This part holds the ankle servo of a small walking robot upright on its foot. Take the servo's shaft axis as datum; it lies level, 18.5 mm above the foot plate.

The servo's case is 22.6 x 12.2 mm, its long side level, its middle 5.75 mm outboard of the shaft. Its flange bears on the part from behind, with M2 screws 28 mm apart. The 3 mm foot plate has two slots, 8.75 x 3.25 mm, centred 13.25 mm to either side of the case's middle, and an M3 x 10 screw coming up midway between them. A 3 mm sole is glued flat under the foot plate, so no tab may come through.

The foot turns 90° each way under the leg, whose lowest fitting above this part is 27 mm above the shaft axis, so nothing may rise that high at any angle of the turn. A leg plate passes 8 mm in front of the flange's seat. The servo stalls at 0.18 N m, and the robot weighs 3.4 N. Classroom use; 4,000 a year.

At stall the two flange screws carry 0.18 / 0.028 = 6.4 N each, which is light work for a flat plate. I cut it by laser from 3 mm extruded acrylic, which stays within 3.15 mm and so enters the 3.25 mm slots.

The plate is 35 mm wide, centred on the case, and 29 high. Its top corners are rounded to 2 mm and sweep a radius of 24.9 mm, inside the 27 allowed. The window is 23.1 x 12.8 mm. Between window and screw holes 1.35 mm remains, the thinnest place in the part, and 2.4 mm lies outside the holes.

Below, two tabs 8.5 mm wide and 2.7 long locate it. A T-slot between them holds an M3 nut, 2.8 mm above the shoulder, for the foot's screw. It ends 4.3 mm under the window. Round nicks at the tabs' inner roots keep cracks from starting.

CAD program (CadQuery, mm):

```python
"""Servo upright.

The origin lies on top of the foot plate, under the middle of the servo's case, in the face that takes the flange; y runs up and z forward.
The shaft axis is at y = 18.5, and 5.75 inboard of x = 0.
"""

import cadquery as cq

T, T_LIMIT = 3, 0.15  # extruded acrylic to ISO 7823-2, which holds 5%; cast sheet strays too far for the slots
TAB_L = T - 2 * T_LIMIT  # so that no tab lifts the sole off a thin foot plate
M3_HOLE = 3.2
M2_HOLE = 2.2
NUT_POCKET_W, NUT_POCKET_H = 5.7, 2.6  # takes an ISO 4032 M3 nut
NUT_SEAT, STEM_DEPTH = 2.8, 7.8  # from the plate's shoulder
CORNER_R, INNER_R = 2, 0.25
LEAD_IN, RELIEF_R = 0.4, 0.4  # at the tip and the root of each tab
FLANGE_SCREWS = 28
WINDOW_L, WINDOW_W = 23.1, 12.8
ANKLE_Z = 24.5
FOOT_TOP = 2 * T
UPRIGHT_W, UPRIGHT_ABOVE, UPRIGHT_TAB = 35, 10.5, 8.5


def t_slot():
    """A screw's stem and its nut's pocket, running up from a shoulder at y = 0."""
    stem = cq.Workplane("XY").center(0, STEM_DEPTH / 2).rect(M3_HOLE, STEM_DEPTH).extrude(T)
    pocket = (
        cq.Workplane("XY")
        .center(0, NUT_SEAT + NUT_POCKET_H / 2)
        .rect(NUT_POCKET_W, NUT_POCKET_H)
        .extrude(T)
        .edges("|Z")
        .fillet(INNER_R)
    )
    return stem.union(pocket)


def servo_cutout():
    """Window and screw holes for an MG90S, long in x."""
    window = cq.Workplane("XY").rect(WINDOW_L, WINDOW_W).extrude(T).edges("|Z").fillet(2 * INNER_R)
    screws = cq.Workplane("XY").rarray(FLANGE_SCREWS, 1, 2, 1).circle(M2_HOLE / 2).extrude(T)
    return window.union(screws)


height = ANKLE_Z - FOOT_TOP
top = height + UPRIGHT_ABOVE
side = UPRIGHT_W / 2
root = side - UPRIGHT_TAB  # the tab's inner flank

upright = (
    cq.Workplane("XY")
    .moveTo(0, 0)
    .lineTo(root - 2 * RELIEF_R, 0)
    # Round nick in the shoulder at the tab's inner root, where acrylic would crack
    .threePointArc((root - RELIEF_R, RELIEF_R), (root, 0))
    # Tab with lead-ins, hanging from the shoulder at y = 0
    .lineTo(root, LEAD_IN - TAB_L)
    .lineTo(root + LEAD_IN, -TAB_L)
    .lineTo(side - LEAD_IN, -TAB_L)
    .lineTo(side, LEAD_IN - TAB_L)
    .lineTo(side, top - CORNER_R)
    .tangentArcPoint((-CORNER_R, CORNER_R))
    .lineTo(0, top)
    .mirrorY()
    .extrude(T)
    .cut(t_slot())
    .cut(servo_cutout().translate((0, height, 0)))
)

result = upright
```
